- Sliding spool behind each of two triggers on a pipette controller; 20,000 a year. At rest it shuts the nose line and vents the pump port. Pressed, it shuts the vent, then meters.
- Datum: front of the valve block, z = 0, stem at rest.
- Block bore: cone from 5.0 to 4.3 mm at z = 2.6; 4.3 mm to z = 8; cone to 3.2 mm at z = 9.4; then 3.2 mm to z = 16.3. Port at z = 8.2, which no ring may cross. A metering notch starts at z = 11.2 and should open after 1.2 mm.
- O-rings: 2.5 x 1 and 1.5 x 1 mm, squeezed 10 to 20%.
- Spring: 4.9 mm inside, 6 outside, ends at z = -15.
- Trigger: hub with a 3.5 mm hole, 4.7 deep, mouth at z = -16.2.
- Travel 5 mm, to a stop at z = 19. Worst push 40 N.

The rings' places follow from the sequence. The rear one sits at z = 10, 1.2 mm short of the notch and already past the port. The front one sits at z = 0.6, free in the cone; it touches after about 1.1 mm, just before the notch opens.

Groove floors of 2.55 and 1.55 mm squeeze the rings by 12.5 and 17.5%. Lands of 4.25 and 3.15 mm run with 0.05 mm of play and keep a sideways finger from lifting a ring off its bore. Just ahead of the rear ring the stem is only 3.0 mm, so that air gets past.

I turn it from acetal, which slides well. Moulding would be cheaper at 20,000, but its parting line would cross both grooves.

A 6.2 mm collar takes the spring on one face and the trigger's hub on the other, so the 0.03 mm press fit carries neither. The tip ends at z = 14 for 5 mm of travel. At 40 N the rear groove sees 21 MPa.

CAD program (build123d, mm):

```python
"""Valve stem. z = 0 at the block's front. The spring bears on the stem's collar, so nothing pulls on the fit in the trigger."""

from build123d import *

BORE_D = 4.3
METER_D = 3.2
STEM_PLAY, NEEDLE_D, SHANK_D, STEM_TIP = 0.05, 3, 3.5, 14
STEM_D, GUIDE_D = BORE_D - STEM_PLAY, METER_D - STEM_PLAY  # lands that run in the reamed bores and centre the rings
RINGS, RING_SEATS, CORD, GROOVE = (0.6, 10), (2.55, 1.55), 1, 1.3  # greased O-rings: 2.5 x 1 at the vent, 1.5 x 1 at the notch
LAND_W, TIP_FACE, TIP_L, SHANK_END, SHANK_GRIP, SEAT_D, SEAT_T = 0.8, 2, 1.5, -10, 0.03, 6.2, 1.2
NECK = RINGS[0] + GROOVE / 2 + LAND_W, RINGS[1] - GROOVE / 2 - LAND_W
SPRING_L = 15
SOCKET_L = 5.7

land, neck, needle, shank, plug = STEM_D / 2, RING_SEATS[0] / 2, NEEDLE_D / 2, SHANK_D / 2, (SHANK_D + SHANK_GRIP) / 2
end, collar, guide = -SPRING_L - SOCKET_L, -SPRING_L - SEAT_T, GUIDE_D / 2
with BuildPart() as stem:
    with BuildSketch(Plane.XZ):
        Polygon((0, end), (shank - 0.15, end), (plug, end + 0.5), (plug, collar), (SEAT_D / 2, collar), (SEAT_D / 2, -SPRING_L),
                (shank, -SPRING_L), (shank, SHANK_END), (land, SHANK_END), (land, NECK[0]), (neck, NECK[0]), (neck, NECK[1]),
                (needle, NECK[1]), (needle, RINGS[1]), (guide, RINGS[1]), (guide, STEM_TIP - TIP_L), (TIP_FACE / 2, STEM_TIP),
                (0, STEM_TIP), align=None)
        for z, d in zip(RINGS, RING_SEATS):
            with Locations((d / 2, z)):
                Rectangle(CORD, GROOVE, align=(Align.MIN, Align.CENTER), mode=Mode.SUBTRACT)
    revolve(axis=Axis.Z)

result = stem.part
```
